A round pressure gauge sits in the front of an espresso machine and must be held from behind, without screws on show. The panel is 1 mm thick with a 60.5 mm hole. Measured back from the panel's face, the gauge's 60 mm case ends at 26 mm, and an M12 x 1 stud follows from 26 to 36 mm. Behind the stud is a 9 mm hexagon where a thin pipe arrives on the axis. A 66 mm bezel rests on the panel's face, and a 4 mm thick nut, 17 mm across flats, is available for the stud. The part carries the nut's pull and pushes on the panel, in a warm, dry space. Yearly need: 4,000.

The gauge has a stud on its axis and a bezel in front, so a bridge behind it can pull the bezel onto the panel. I make it a U of 2 mm stainless steel, 44 mm wide, laser cut, bent twice and tumbled.

Its legs stand 66 mm apart inside. That leaves 3 mm beside the case and puts their ends on solid panel, outside the 60.5 mm hole. The bridge's inner face lies 28 mm behind the panel's face, 2 mm clear of the case. Without this gap the bridge would meet the case first, and the nut would clamp nothing.

The bridge ends at 30 mm and the nut at 34 mm, so the stud still shows 2 mm of thread. A 12.3 mm hole passes the stud, and the hexagon behind the nut stays free for the pipe.

The part in CadQuery (millimetres):

```python
"""Gauge clamp."""

import cadquery as cq

SHEET, PLATE = 1, 2  # thickness of the panel; of the clamp
GAUGE_CASE = 60
CLAMP_Z = -30
CLAMP_W = 44
M12F = (12, 1, 11)

leg = GAUGE_CASE / 2 + 4
height = -SHEET - CLAMP_Z

inside = (
    cq.Workplane("XY", origin=(0, 0, CLAMP_Z + PLATE))
    .box(CLAMP_W, 2 * leg - PLATE, height - PLATE, centered=(True, True, False))
    .edges("|X and <Z")
    .fillet(PLATE)
)

clamp = (
    cq.Workplane("XY", origin=(0, 0, CLAMP_Z))
    .box(CLAMP_W, 2 * leg + PLATE, height, centered=(True, True, False))
    .edges("|X and <Z")
    .fillet(2 * PLATE)
    .cut(inside)
    .faces("<Z")
    .workplane(origin=(0, 0, CLAMP_Z))
    .hole(M12F[0] + 0.3)
)

result = clamp
```
